Between a strain wave reducer and the crank that moves a robot's elbow, this short shaft carries 27 N m at peak and 50 N m if a brake slips. Taking the arm's mid-plane as datum, the crank's near face is at 17 mm, with a 16 mm bore, six 5.5 mm holes on a 30 mm circle and a 4 mm dowel hole on that circle; a 4 mm spacer, lapped to stand 0.01 to 0.02 mm proud of the shaft's face, and a crossed roller bearing of 40 mm bore follow up to 31 mm, the bearing's inner ring being 52 mm across. The reducer's cup begins at 39.7 mm, with eight 5.5 mm holes on a 24 mm circle and a 16 mm spigot that projects 3 mm towards the shaft; the fixed bore round this end is 58 mm. We build 1,000 a year.

Friction should carry the torque, so both ends are bolted hard. Eight M5 screws at 8 kN on the 24 mm circle hold 8 × 8 kN × 12 mm × 0.1 = 77 N m, against 50. C45 gives strong threads in little length; the piece is turned from a sawn billet and tapped from both ends.

The two thread patterns overlap in plan, so the holes are blind. They are threaded 10 mm deep at the cup and 8.3 mm at the crank, and the drill ends, flat as drawn, stay 1.2 mm apart. Ordinary 118° drill points, 1.3 mm long, would leave only 0.4 mm where two opposed holes lie 3 mm apart in plan, so the holes are finished with a flat-bottomed drill.

The 40 mm journal takes spacer and bearing. A 47 mm collar backs the inner ring, so the crank's screws clamp it. A pilot of 15.98 mm centres the crank, with a 2 mm wide groove at its root to clear the edge of the crank's bore. A 4 mm deep recess receives the cup's spigot.

CAD program (CadQuery, mm):

```python
"""Crank shaft."""

import cadquery as cq

EDGE = 0.5
FIT = 0.02
THREAD = {5: 0.8}
LARGE_CUP, LARGE_BORE, BOSS_PCD, BOSS_N = 21.3, 16, 24, 8  # size 20, output by eight M5
CUP_THREAD = (5, 10)
CRANK_BEARING_BORE, CRANK_BEARING_W = 40, 10
SPLINE_Y = 61
OUTPUT_Y = SPLINE_Y - LARGE_CUP
CRANK_Y = 9
CRANK_T = 8
CRANK_PILOT = 16
CRANK_SCREWS, CRANK_DOWEL, SMALL_DOWEL = (15, 30, 360, 6), [(-15, 0)], 4
CRANK_BEARING_Y = 21
CRANK_COLLAR = 47
CRANK_SEAT_Y = CRANK_BEARING_Y + CRANK_BEARING_W
SPACER_NIP = 0.02
CRANK_FACE_Y = CRANK_Y + CRANK_T + SPACER_NIP
CRANK_RELIEF = (CRANK_PILOT - 0.6, CRANK_FACE_Y - 2)  # at the root of the pilot, for the square edge of the crank's bore

start = CRANK_Y + 3
pilot_r = (CRANK_PILOT - FIT) / 2
relief_r, relief_z = CRANK_RELIEF[0] / 2, CRANK_RELIEF[1]
seat_r = CRANK_BEARING_BORE / 2
collar_r = CRANK_COLLAR / 2
bore_r = LARGE_BORE / 2

shaft = (
    cq.Workplane("XZ")
    .polyline([
        (0, start),
        (pilot_r - EDGE, start),
        (pilot_r, start + EDGE),
        (pilot_r, relief_z),
        (relief_r, relief_z),
        (relief_r, CRANK_FACE_Y),
        (seat_r - EDGE, CRANK_FACE_Y),
        (seat_r, CRANK_FACE_Y + EDGE),
        (seat_r, CRANK_SEAT_Y),
        (collar_r - EDGE, CRANK_SEAT_Y),
        (collar_r, CRANK_SEAT_Y + EDGE),
        (collar_r, OUTPUT_Y - EDGE),
        (collar_r - EDGE, OUTPUT_Y),
        (bore_r + EDGE, OUTPUT_Y),
        (bore_r, OUTPUT_Y - EDGE),
        (bore_r, OUTPUT_Y - 4),
        (0, OUTPUT_Y - 4),
    ])
    .close()
    .revolve(360, (0, 0), (0, 1))
)


def blind_tap(z, places, d, depth, way):
    """Threaded holes from height z, up (way 1) or down (way -1), with the tap drill two pitches deeper."""
    holes = cq.Workplane("XY", origin=(0, 0, z)).polarArray(*places)
    thread = holes.circle(d / 2).extrude(way * depth)
    core = (
        cq.Workplane("XY", origin=(0, 0, z))
        .polarArray(*places)
        .circle((d - THREAD[d]) / 2)
        .extrude(way * (depth + 2 * THREAD[d]))
    )
    return thread.union(core)


output_holes = blind_tap(OUTPUT_Y, (BOSS_PCD / 2, 0, 360, BOSS_N), *CUP_THREAD, -1)
crank_screws = blind_tap(CRANK_FACE_Y, CRANK_SCREWS, 5, 8.3, 1)
crank_dowel = (
    cq.Workplane("XY", origin=(0, 0, CRANK_FACE_Y))
    .pushPoints(CRANK_DOWEL)
    .circle((SMALL_DOWEL - FIT) / 2)
    .extrude(6.5)
)

result = shaft.cut(output_holes).cut(crank_screws).cut(crank_dowel)
```
